Each toy carrier needs twelve caps to keep its wheels on: 600,000 a year, fitted with a hand press by people who can't measure depth.

Positions are outboard from the track's centre plane. The steel shaft is 3 mm across, knurled, and ends at 11.0. Ten of the wheels turn freely on their shafts, and two are fixed. In each wheel's face, at 9.1, is a round recess, 6.0 mm across at its floor, 4.0 out, and 6.2 mm at its mouth. The cap must hold the wheel without clamping it.

In a sharp turn the whole sideways grip of the tracks, about 5 N, may push on one cap, while the wheel rubs on it at 80 rpm without oil. Seen from the side, it should look like a bolted hub.

Depth has to look after itself, so the bore ends in a floor that meets the shaft's end at 11.0. The sleeve then stops at 4.3 and the flange at 9.4, each 0.3 mm clear of the wheel.

Acetal is the material for this: it slides dry on the turning wheel, and it is springy enough to stay tight on a knurl. The bore is 2.92 mm for a 3 mm shaft and 6.7 mm deep, with a small lead-in. Round it the sleeve is 5.4 to 5.6 mm across. That leaves 1.2 mm of wall to hold the press fit, and 0.3 mm of air in the recess.

Outside, a 9.6 mm flange carries a centre dome and six bolt heads. The dome also gives the bore's floor 1.5 mm of plastic against the press. One core forms sleeve and bore, so the mould is simple and can have many cavities.

The part in build123d (millimetres):

```python
"""Hub cap. It is pressed on until the shaft's end meets the floor of its bore."""

from build123d import *

TRACK_Y = 66.0
DISC_OUT = 8.7
CAP_SEAT, CAP_D, CAP_BOLTS = 4.0, 9.6, 6
AXLE_PRESS_D = 2.92
AXLE_END_Y = 77.0


def turned(points):
    """An outline in radius, z, turned about Z."""
    with BuildPart() as part:
        with BuildSketch(Plane.XZ):
            Polygon(*points, align=None)
        revolve(axis=Axis.Z)
    return part.part


CAP_END, CAP_FLANGE = CAP_SEAT + 0.3, DISC_OUT + 0.7

bore, floor, top = AXLE_PRESS_D / 2, AXLE_END_Y - TRACK_Y, CAP_FLANGE + 1.2
with BuildPart() as cap:
    add(turned([(0, floor), (bore - 0.35, floor), (bore, floor - 0.35), (bore, CAP_END + 0.3), (bore + 0.3, CAP_END), (2.7, CAP_END), (2.8, CAP_FLANGE),
                (CAP_D / 2, CAP_FLANGE), (CAP_D / 2 - 0.1, top), (2.3, top), (2.1, top + 1.2), (1.3, top + 1.8), (0, top + 1.9)]))
    with PolarLocations(CAP_D / 2 - 0.4, CAP_BOLTS):
        add(turned([(0, CAP_FLANGE), (1.1, CAP_FLANGE), (1.0, top + 1.2), (0.6, top + 1.6), (0, top + 1.6)]))

result = cap.part
```
